- Holds an emergency stop button upright above the edge of a 25 mm thick hollow plate, on an outdoor cleaning machine.
- Datum: the plate's outer face, and the line of two M5 bolts that stick out of it, 84 mm apart.
- The button's axis is vertical, midway between the bolts and 13.5 mm in from the outer face. Its seat is 34 mm above the bolt line.
- The button has a 16 mm threaded neck with a 0.7 mm flat against turning, a 32 mm body above the seat, and a 3 mm nut below. Its tail hangs down into the hollow plate.
- The plate's top edge slopes, and reaches up to 25 mm above the bolt line under the button.
- A hand may strike the button with 150 N along its axis.
- Wet, 0 to 50 °C; hands touch it. 120 a year.

The button sits over the plate's thickness, but the bolts are on its face. An L of 2 mm 5052 sheet connects the two with one bend. It is laser-cut, folded, tumbled because hands meet its edges, and black anodised.

A 150 N blow acts 14.5 mm from the middle of the upright leg. That is 2.2 N m on a section 36 x 2 mm, or 91 MPa, which this sheet bears without yielding.

The shelf is 36 mm wide, a little more than the button's body, and reaches in over the full 25 mm of the plate. Its underside is 32 mm above the bolts, so the 3 mm nut stays clear of the plate's edge. The 16.3 mm hole has the matching flat. Below the shelf the leg widens to two ears with 5.5 mm holes, and its corners are rounded to 6 mm. The shelf's own two free corners are rounded to 6 mm as well. Square ones would stand 5 mm out past the button's round body, where a hand that strikes the button can catch on them; the rounded ones stand 3 mm out and have no point.

CAD program (CadQuery, mm):

```python
"""Stop bracket."""

import cadquery as cq

CLEAR = {3: 3.4, 4: 4.5, 5: 5.5, 6: 6.6, 8: 8.5}
PLATE_X, INNER_T, CORE_T, OUTER_T = 998, 3, 20, 2
CORE_X = PLATE_X + INNER_T
OUTER_X = CORE_X + CORE_T
FACE_X = OUTER_X + OUTER_T
PLATE_T = FACE_X - PLATE_X
PLATE_R = 6
BUTTON = (-388, 162)
BUTTON_X = 1009.5
BUTTON_D = 16
BRACKET_T, BRACKET_W, BRACKET_SPAN, BRACKET_H, BRACKET_EAR = 2, 36, 84, 128, 9  # thickness, shelf's width, bolts' spacing and height, and the ears' reach past the bolts
SOCKET_FLAT = 0.7


def both_halves(half):
    return [*half, *[(-a, b) for a, b in reversed(half)]]


def flatted(d):
    """A circle with the flat that keeps the button from turning."""
    return cq.Sketch().circle(d / 2).push([(d - SOCKET_FLAT, 0)]).rect(d, d, mode="s").reset()


def folded_tab(start, end, root, r, t, length):
    """A tab between two x on a sheet that lies on z = 0: its bend begins at y = root, and it reaches down to z = -length."""
    under = root + r
    return (
        cq.Workplane("YZ", origin=(start, 0, 0))
        .moveTo(root, 0)
        .radiusArc((under, -r), r)
        .lineTo(under, -length)
        .lineTo(under + t, -length)
        .lineTo(under + t, -r)
        .radiusArc((root, t), -(r + t))
        .close()
        .extrude(end - start)
    )


BRACKET_ROOT = BUTTON[1] - 2 * BRACKET_T  # where its bend begins


def bracket_sketch():
    ear, half = BRACKET_SPAN / 2 + BRACKET_EAR, BRACKET_W / 2
    points = both_halves([(ear, BRACKET_H - BRACKET_EAR), (ear, BRACKET_H + BRACKET_EAR), (half, BRACKET_ROOT - BRACKET_EAR), (half, BRACKET_ROOT)])
    return (
        cq.Sketch()
        .polygon([*points, points[0]])
        .vertices("not >Y")
        .fillet(PLATE_R)
        .reset()
        .push(both_halves([(BRACKET_SPAN / 2, BRACKET_H)]))
        .circle(CLEAR[5] / 2, mode="s")
        .reset()
    )


def make_stop_bracket():
    """z = 0 on the plate's outer face, with z outward and y up; the bolts are at y = 128, on both sides of x = 0. The shelf reaches in over the plate."""
    t = BRACKET_T
    socket = (
        cq.Workplane("XZ", origin=(0, BUTTON[1], BUTTON_X - FACE_X))
        .placeSketch(flatted(BUTTON_D + 0.3))
        .extrude(t)
    )
    return (
        cq.Workplane("XY")
        .placeSketch(bracket_sketch())
        .extrude(t)
        .union(folded_tab(-BRACKET_W / 2, BRACKET_W / 2, BRACKET_ROOT, t, t, PLATE_T))
        .edges("|Y")
        .edges("<Z")
        .fillet(PLATE_R)  # the shelf's free corners, which a striking hand can meet
        .cut(socket)
    )


result = make_stop_bracket()
```
